Heat from two chips on a circuit board must reach the metal housing above them.
- Each chip is 5.0 x 5.0 with a flat top. The hotter one gives off 1.7 W.
- The housing has a flat face over each chip, 1.5 above it. Board, solder and casting make this gap vary by a tenth or two.
- The chip's top may run 20 K hotter than the housing at most.
- The chips stand on solder balls, so the filling must press only lightly. It has to stay in contact for years at up to 90 °C.
- It is placed on the housing before the board goes in.

Two per module, 200,000 a year.

A gap that varies rules out a hard spacer, and grease would not stay in 1.5 mm. I use a soft silicone gap filler, 50 Shore 00 and 6 W/m K, cut from sheet with a steel rule.

The sheet is 2.0 thick, a stock size. In the 1.5 gap it is squeezed by a quarter, so it still touches when the gap opens by 0.2, and it is soft enough to spare the solder balls.

The outline matches the chip, 5 x 5. The resistance is 0.0015 / (6 x 25e-6) = 10 K/W, so 1.7 W gives 17 K, inside the 20 K allowed. The cooler chip gets the same pad. Corners are rounded by 0.5.

The part in CadQuery (millimetres):

```python
"""Thermal pad."""

import cadquery as cq

CHIP_W = 5.0
PAD_T = 2.0

length = CHIP_W
width = CHIP_W
t = PAD_T
r = 0.5

result = (
    cq.Workplane("XY")
    .box(length, width, t, centered=(True, True, False))
    .edges("|Z")
    .fillet(r)
)
```
